One plate carries three pressure stations, 111 mm apart in y. Datum: the front station's axis, x to the right, z = 0 on top. Room: x -275 to 54.5, y -119 to 294.

At each station:
- axis: cavity from below, spigot Ø61.95, M5 threads on an 86 square; a tray covers the top there
- x -90: screw support, Ø36 body, M4 on a 31.1 square; motor below, M5 on a 47.14 square
- x -179: column, M8 from below on 22 x 38
- (-134, 20): M4 buffer

Once only:
- frame threads M4 at (-237, -73), (-117, -73), (23, -73), (-237, 282), (-137, 282)
- tray screws M4 at x 0, y -50, 55.5, 166.5, 272; drain Ø13 at (-7, 283)
- earth M4 at (-187, 277)

A vessel pulls down with 2.7 kN at the axis while the screw pulls up equally; the column takes the moment. Acid drips. 80 a year.

Bending sets the thickness. 2.7 kN over 90 mm makes 243 N·m at each station, and the worst section runs through the screw support's seat. Of the 111 mm pitch, 75 mm of metal is left there. At 12 mm its section modulus is 75 x 12² / 6 = 1,800 mm³, so the stress is 135 MPa. At 8 mm it would be 304 MPa, beyond the yield of 316, which the acid calls for.

The plate is 321 x 380. The outline is laser-cut, the screw holes are drilled in a jig and tapped where needed, and the seats are bored on the mill: Ø62 for the cavities and Ø36.05 for the supports. These seats set each vessel's axis against its screw.

The cavity screws are countersunk, so the tray lies flat over them. Passivating restores the surface after machining.

The part in CadQuery (millimetres):

```python
"""Cavity deck. The origin is the cabinet's front left corner, on the floor; the brief's datum lies at (307, 209, 322)."""

import cadquery as cq

NEMA23 = 47.14
STATION_X, STATION_Y, DECK_Z, DECK_T = 307, (209, 320, 431), 322, 12
DECK_X, DECK_Y, DECK_SCREWS = (40, 361), (122, 502), [(70, 136), (190, 136), (330, 136), (70, 491), (170, 491)]
HEAD_SCREW_X = -90
HEAD_RAIL_X = -159
HEAD_COLUMN = (40, 60)
COLUMN_BOLTS = (22, 38)
FUME_SCREWS = [(STATION_X, y) for y in (159, 264.5, 375.5, 481)]
FUME_DRAIN = (300, 492)
CAVITY_BOLTS = 86
DECK_EARTH_AT = (120, 486)
FK12_HOLES = 31.1
HEAD_BUFFER = (-134, 20)
FITTING_HOLE = 13
CLEAR = {2.5: 2.9, 3: 3.4, 4: 4.5, 5: 5.5, 6: 6.6, 8: 9}


def about(size, middle=0):
    return (middle - size / 2, middle + size / 2)


def square(w, h=None, at=(0, 0)):
    return [(u, v) for u in about(w, at[0]) for v in about(h or w, at[1])]


def sunk(body, points, d):
    """Clearance holes with the countersink of ISO 10642."""
    return body.pushPoints(points).cskHole(CLEAR[d], 2 * 1.12 * d, 90)


COLUMN_X = HEAD_RAIL_X - HEAD_COLUMN[0] / 2
COLUMN_HOLES = square(*COLUMN_BOLTS, at=(COLUMN_X, 0))
FLANGE_SEAT = 62


def each(points):
    return [(STATION_X + x, y + v) for y in STATION_Y for x, v in points]


def support_seat(body, points):
    """The seat of an FK12 unit in a plate, and the threads for the motor under it."""
    return (
        body.pushPoints(points).hole(36.05)
        .pushPoints([p for at in points for p in square(FK12_HOLES, at=at)]).hole(4)
        .pushPoints([p for at in points for p in square(NEMA23, at=at)]).hole(5)
    )


def make_cavity_deck():
    deck = (
        cq.Workplane("XY", origin=(0, 0, DECK_Z))
        .moveTo(sum(DECK_X) / 2, sum(DECK_Y) / 2)
        .rect(DECK_X[1] - DECK_X[0], DECK_Y[1] - DECK_Y[0])
        .extrude(-DECK_T)
        .edges("|Z").fillet(3)
        .pushPoints(each([(0, 0)])).hole(FLANGE_SEAT)
        .pushPoints([FUME_DRAIN]).hole(FITTING_HOLE)
        .pushPoints(each([HEAD_BUFFER]) + [DECK_EARTH_AT, *FUME_SCREWS]).hole(4)
    )
    deck = sunk(deck, each(square(CAVITY_BOLTS)), 5)
    deck = deck.pushPoints(each(COLUMN_HOLES)).hole(CLEAR[8])
    deck = support_seat(deck, each([(HEAD_SCREW_X, 0)]))
    return deck.pushPoints(DECK_SCREWS).hole(CLEAR[4])


result = make_cavity_deck()
```
